A sensor mast stands on two round steel posts, 60 mm outside and 54 mm inside. Each post end needs a threaded closure that can be welded in, so that the post can be screwed to a plate above and to another below. That makes 160 pieces a year.

- Both plates have four clearance holes for M6 on a 29 mm square about the post's axis, and a 24 mm cable hole in the middle.
- Screws reach 11 to 12 mm past the plates.
- Up to six sensor leads run through the post, two of 6 mm and four of 3 mm.
- The closure must not stand out past the post's end.
- The mast weighs 15 kg. Shaken sideways at 3 g, it puts about 60 N m into the foot of each post.
- Outdoors, coated together with the post.

60 N m across screws 29 mm apart is 60 / (2 × 0.029) = 1.0 kN on each of the two that pull. M6 carries that easily, provided the thread is deep enough. I therefore choose 10 mm plate, which gives 1.7 diameters of thread in soft S235, with no nuts inside a closed tube.

The disc is laser-cut to 53.6 mm, a 0.2 mm gap all round in the post, and welded flush with the end. The seam lies in the face that meets the plate, so its bead must be ground flat, with at least 1 mm of weld left below. In that ring, 60 N m gives 60,000 / (π × 27² × 1) = 26 N/mm², which is little for S235. A 24 mm hole continues the plates' cable hole and passes all six leads. The four holes are drilled and tapped M6. They lie 20.5 mm from the axis, which leaves 3.3 mm of steel outside the thread and 5.5 mm toward the cable hole. The same disc fits both ends.

The model, in CadQuery:

```python
"""Post plug."""

import cadquery as cq

POST_D = 60
POST_WALL = 3
PLUG_T, PLUG_BORE, PLUG_SCREWS = 10, 24, 29  # in each end of a post; side of the screws' square


def make_post_plug():
    return (
        cq.Workplane("XY")
        .circle(POST_D / 2 - POST_WALL - 0.2)
        .circle(PLUG_BORE / 2)
        .extrude(PLUG_T)
        .faces(">Z")
        .workplane(origin=(0, 0, PLUG_T))
        .rarray(PLUG_SCREWS, PLUG_SCREWS, 2, 2)
        .hole(6)
    )


result = make_post_plug()
```
